- Floor and rear wall of the hollow cross panel that joins a walking lift's two side frames and holds its electrics.
- Datum: middle of the panel's underside, in the posts' plane; x across, y forward, z up.
- End plates at x ±507, to which it is welded. A 4 mm knee plate on the floor reinforces each end.
- The front sheet's outer face is at y 117. The wall's rear face is at y −12.
- The lid rests at z 179.5. Its end skirts hang down to z 147, just inside the end plates.
- M6 screws in the floor (x, y): −489, 89; −251, 89; ±102, 28.2.
- Leads leave through 20 mm grommets at 205, 80 and 290, 60. An M4 cord clip sits on the wall at x 160, z 68.
- Staff reach a charging plug at x −435, z 65 and its lead at x −345, z 62 from behind.
- Load: 106 N m in the floor's plane; 4 kg of electrics.
- 60 a year.

Floor and wall in one sheet save a long weld and its distortion. DC01 at 1.2 mm is laser-cut with all its holes and folded twice: floor to wall, then wall to a 24 mm lip that stiffens the top edge and supports the lid.

The floor works as a beam on edge. Over its 129 mm depth, 106 N m gives 106,000 / 3,328 mm³ = 32 MPa; the knees take over at the ends. Inside bend radii are 1.5 mm.

An oval window of 160 × 82 mm, centred at x −385 and z 97, lets a hand reach both the plug and its lead, with no corners to catch on. At each end the lip and the top 33 mm of wall stop 15 mm short, which makes room for the lid's skirts. The floor's front corners are rounded to 20 mm. The remaining holes follow the screws, grommets and clip.

CAD program (CadQuery, mm):

```python
"""Panel back."""

import cadquery as cq

SIDES = (-1, 1)
CLEAR = {4: 4.5, 6: 6.6, 8: 9}  # ISO 273 medium
HALF_TRACK = 530
POST_W = 30
PANEL_BOTTOM, PANEL_TOP, PANEL_BACK, PANEL_FRONT, PANEL_CORNER = 640, 819.5, -12, 117, 20
BACK_T = 1.2
BEND_R = 1.5
BACK_LIP = 24
SIDE_T = 8
PANEL_HALF_W = HALF_TRACK - POST_W / 2 - SIDE_T
WINDOW, WINDOW_SIZE = (-385, 737), (160, 82)
FLOOR_GROMMETS, FLOOR_HOLE = [(205, 80), (290, 60)], 20  # they let the plugs of handset and actuator through
CORD_SCREW = (160, 708)
LID_TOP = 826
LID_H = 39
LID_RIM = 15
BOX_X = -370
BOX_Y = 62
BOX_EARS = 119
SOCKET_Z = 27
BATTERY = (79, 56, 99)
BATTERY_X = 0
BATTERY_Y = PANEL_BACK + BACK_T + BATTERY[1] / 2
STRAP_W = 26
STRAP_HOLE_X = 102
STRAP_Y = BATTERY_Y + BATTERY[1] / 2 - STRAP_W / 2 - 4
FLOOR_SCREWS = [*[(BOX_X + side * BOX_EARS, BOX_Y + SOCKET_Z) for side in SIDES], *[(BATTERY_X + side * STRAP_HOLE_X, STRAP_Y) for side in SIDES]]


def folded(t, r, front, back, lip, height):
    """Section of the bent sheet: floor, back wall and top lip."""
    outer = r + t
    return (
        cq.Workplane("YZ")
        .moveTo(front, 0)
        .lineTo(back + outer, 0)
        .tangentArcPoint((back, outer), relative=False)
        .lineTo(back, height - outer)
        .tangentArcPoint((back + outer, height), relative=False)
        .lineTo(lip, height)
        .lineTo(lip, height - t)
        .lineTo(back + outer, height - t)
        .tangentArcPoint((back + t, height - outer), relative=False)
        .lineTo(back + t, outer)
        .tangentArcPoint((back + outer, t), relative=False)
        .lineTo(front, t)
        .close()
    )


t, top = BACK_T, PANEL_TOP - PANEL_BOTTOM - BACK_T / 2
panel = (
    folded(t, BEND_R, PANEL_FRONT, PANEL_BACK, PANEL_BACK + BACK_LIP, PANEL_TOP - PANEL_BOTTOM)
    .extrude(PANEL_HALF_W, both=True)
    .edges("|Z and >Y")
    .fillet(PANEL_CORNER)
)

# the lip ends short of the lid's skirt
panel = panel.cut(
    cq.Workplane("XY")
    .pushPoints([(side * PANEL_HALF_W, PANEL_BACK + BACK_LIP, top) for side in SIDES])
    .box(2 * LID_RIM, 2 * BACK_LIP + 2, 2 * (PANEL_TOP - LID_TOP + LID_H))
)

back = cq.Workplane("XZ", origin=(0, PANEL_BACK, 0))
panel = panel.cut(
    back.pushPoints([(WINDOW[0], WINDOW[1] - PANEL_BOTTOM)]).slot2D(*WINDOW_SIZE).extrude(-t)
)
panel = panel.cut(cq.Workplane("XY").pushPoints(FLOOR_GROMMETS).circle(FLOOR_HOLE / 2).extrude(t))
panel = panel.cut(cq.Workplane("XY").pushPoints(FLOOR_SCREWS).circle(CLEAR[6] / 2).extrude(t))
panel = panel.cut(
    back.pushPoints([(CORD_SCREW[0], CORD_SCREW[1] - PANEL_BOTTOM)]).circle(CLEAR[4] / 2).extrude(-t)
)

result = panel
```
